Design the output member of a strain wave actuator: it takes torque from a thin flexible cup, runs on crossed rollers and ends in the customer's shaft. Take z = 0 at the cup's mounting face, with z positive toward the customer.

- Torque 3.5 N m rated, 8 N m peak; 40 N sideways at the shaft's end.
- Cup: 6 mm centring bore through a 2 mm thick boss, six M2.5 screws on a 12 mm circle that enter by 4 mm, and a 2 mm dowel on the same circle, midway between two screws, that enters by 4.2 mm.
- Rollers: 3 mm across, on a 29 mm circle at z = 4.5, crossed at 45°. The outer track's bore is 29.6 mm.
- A 25 mm lip seal runs at z = 8 to 11, inside a ring of 25.2 mm bore that ends at z = 14.5.
- Customer, whose bore is chamfered by 0.6 mm: 10 mm h7 shaft, 20 mm long, key DIN 6885 A 3 × 3 × 14, M3 end thread.
- Greased inside, indoor air outside; 2,000 a year.

A separate inner race would need its own fit and fastening between cup and shaft, and each would add runout. I make hub, race and shaft one piece of 100Cr6, turned and drilled soft. Track and seal land are induction hardened, then ground together with pilot and shaft so that all run true. That takes a 60° centre in each end, as a plain pilot would have nothing to run on, and a 90° countersink 3.6 mm wide would bear only on the thread's edge. The pilot's centre is 3.35 mm wide and the end thread's is 5 mm, with the thread cut 8 mm deep so that 6 mm of it stay.

The V track is cut straight into a 28.4 mm hub, which leaves 0.6 mm to the outer track's bore. A 0.8 mm relief at its root lets the grinding wheel run out. The hub then steps down to 25 mm for the seal and ends 1 mm proud of the ring around it. A 12 mm collar gives the customer's part a shoulder.

The weakest place is the shaft at its keyway, 1.8 mm deep. Taken as an 8.2 mm round, it sees about 75 MPa at 8 N m, well within this steel. At the rear a 5.99 mm pilot, 1.5 mm long, centres the cup without passing through its boss. The M2.5 threads are 5 mm deep.

CAD program (OpenSCAD, mm):

```openscad
// Output shaft. Hub, inner race and shaft in one piece.

$fn = 96;
eps = 0.01;

TIGHT = 0.02;
CLOSE = 0.01;  // play of the pilot in the cup's bore
EDGE = 0.3;

TAP_ROOM = 1.5;  // a blind hole is drilled this much deeper than its thread
ADAPTER_L = 12.5;
FLANGE_L = 7;
BOSS_L = 2.5;
BARREL_L = 21.5;
SPLINE_PROUD = 1.5;
DOWEL_D = 2;
DOWEL_DRILL = 1.85;
SPIGOT_L = 3;
BARREL_OVERALL = SPIGOT_L + BARREL_L;
CUP_L = 18;
CUP_PILOT_D = 6;
CUP_PILOT_L = 1.5;
CUP_SCREWS = 6;
CUP_CIRCLE = 12;
CUP_THREAD_L = 5;
CUP_PIN_DEPTH = 4.5;
HUB_D = 25;
HUB_PROUD = 1;
COLLAR_D = 12;
COLLAR_L = 0.5;
OUTPUT_D = 10;
OUTPUT_L = 20;
ROOT_R = 0.5;
TIP_CHAMFER = 0.5;
END_THREAD_L = 8;  // M3, depth; the centre takes nearly 2 of it
CENTRE_ANGLE = 60;  // the piece is ground between centres
END_CENTRE_D = 5;
PILOT_CENTRE_D = 3.35;
PILOT_CENTRE_DRILL = 1.6;
PILOT_CENTRE_L = 3.4;
KEY_W = 3;
KEY_L = 14;
KEYWAY_DEPTH = 1.8;
KEY_END = 3;
KEYWAY_W = KEY_W - TIGHT;  // P9
ROLLER_D = 3;
ROLLER_CIRCLE = 29;
VEE = ROLLER_D / sqrt(2);  // from a roller's centre to the root of either track
LAND_GAP = 0.3;
RACE_L = 3.5;
HUB_LAND_L = 7.5;
VEE_RELIEF = 0.8;
SPLINE_AT = ADAPTER_L - SPLINE_PROUD;
BARREL_AT = ADAPTER_L + FLANGE_L + BOSS_L - SPIGOT_L;
NOSE_AT = BARREL_AT + BARREL_OVERALL;
HUB_AT = SPLINE_AT + CUP_L;
RACE_AT = HUB_AT + 1;
ROLLERS_AT = RACE_AT + RACE_L;
HUB_L = NOSE_AT + HUB_PROUD - HUB_AT;
OUTPUT_OVERALL = HUB_L + COLLAR_L + OUTPUT_L;

CUP_PIN_ANGLE = 180 / CUP_SCREWS;

land = ROLLER_CIRCLE / 2 - LAND_GAP;
mid = ROLLERS_AT - HUB_AT;
pilot = (CUP_PILOT_D - CLOSE) / 2;
track = ROLLER_CIRCLE / 2 - VEE;
foot = HUB_L + COLLAR_L;
top = OUTPUT_OVERALL;

// Fillet between a shoulder at z and the smaller radius r above it.
function root_fillet(r, z) =
    [for (a = [270:-7.5:180]) [r + ROOT_R * (1 + cos(a)), z + ROOT_R * (1 + sin(a))]];

// The (radius, z) outline of the turned piece.
module half_section() {
    polygon(concat(
        [
            [0, -CUP_PILOT_L],
            [pilot - EDGE, -CUP_PILOT_L],
            [pilot, EDGE - CUP_PILOT_L],
            [pilot, 0],
            [land - EDGE, 0],
            [land, EDGE],
            [land, mid - VEE + LAND_GAP],
            // relief at the root of the track
            [track + VEE_RELIEF / 2, mid - VEE_RELIEF / 2],
            [track, mid - VEE_RELIEF / 2],
            [track, mid + VEE_RELIEF / 2],
            [track + VEE_RELIEF / 2, mid + VEE_RELIEF / 2],
            [land, mid + VEE - LAND_GAP],
            [land, HUB_LAND_L]
        ],
        root_fillet(HUB_D / 2, HUB_LAND_L),
        [
            [HUB_D / 2, HUB_L - TIP_CHAMFER],
            [HUB_D / 2 - TIP_CHAMFER, HUB_L],
            [COLLAR_D / 2, HUB_L],
            [COLLAR_D / 2, foot]
        ],
        root_fillet(OUTPUT_D / 2, foot),
        [
            [OUTPUT_D / 2, top - TIP_CHAMFER],
            [OUTPUT_D / 2 - TIP_CHAMFER, top],
            [0, top]
        ]
    ));
}

// Cutter for a blind hole, up from z = 0.
module hole(d, depth) {
    translate([0, 0, -eps])
        cylinder(d = d, h = depth + eps);
}

// Cutter for a hole with a centre at its mouth, up from z = 0.
module centred_hole(d, centre_d, depth) {
    slope = tan(CENTRE_ANGLE / 2);
    hole(d, depth);
    translate([0, 0, -eps])
        cylinder(r1 = centre_d / 2 + eps * slope, r2 = 0, h = centre_d / 2 / slope + eps);
}

module keyway() {
    translate([OUTPUT_D / 2 - KEYWAY_DEPTH, 0, top - KEY_END - KEY_L / 2])
        rotate([90, 0, 90])
            linear_extrude(KEY_W)
                hull()
                    for (side = [-1, 1])
                        translate([0, side * (KEY_L - KEYWAY_W) / 2])
                            circle(d = KEYWAY_W);
}

difference() {
    rotate_extrude()
        half_section();

    for (k = [0:CUP_SCREWS - 1])
        rotate([0, 0, 360 * k / CUP_SCREWS])
            translate([CUP_CIRCLE / 2, 0, 0]) {
                hole(2.5, CUP_THREAD_L);
                hole(2.05, CUP_THREAD_L + TAP_ROOM);
            }

    rotate([0, 0, CUP_PIN_ANGLE])
        translate([CUP_CIRCLE / 2, 0, 0]) {
            hole(DOWEL_D, CUP_PIN_DEPTH);
            hole(DOWEL_DRILL, CUP_PIN_DEPTH + TAP_ROOM);
        }

    translate([0, 0, top])
        rotate([180, 0, 0]) {
            centred_hole(3, END_CENTRE_D, END_THREAD_L);
            hole(2.5, END_THREAD_L + TAP_ROOM);
        }

    // centre in the pilot
    translate([0, 0, -CUP_PILOT_L])
        centred_hole(PILOT_CENTRE_DRILL, PILOT_CENTRE_D, PILOT_CENTRE_L);

    keyway();
}
```
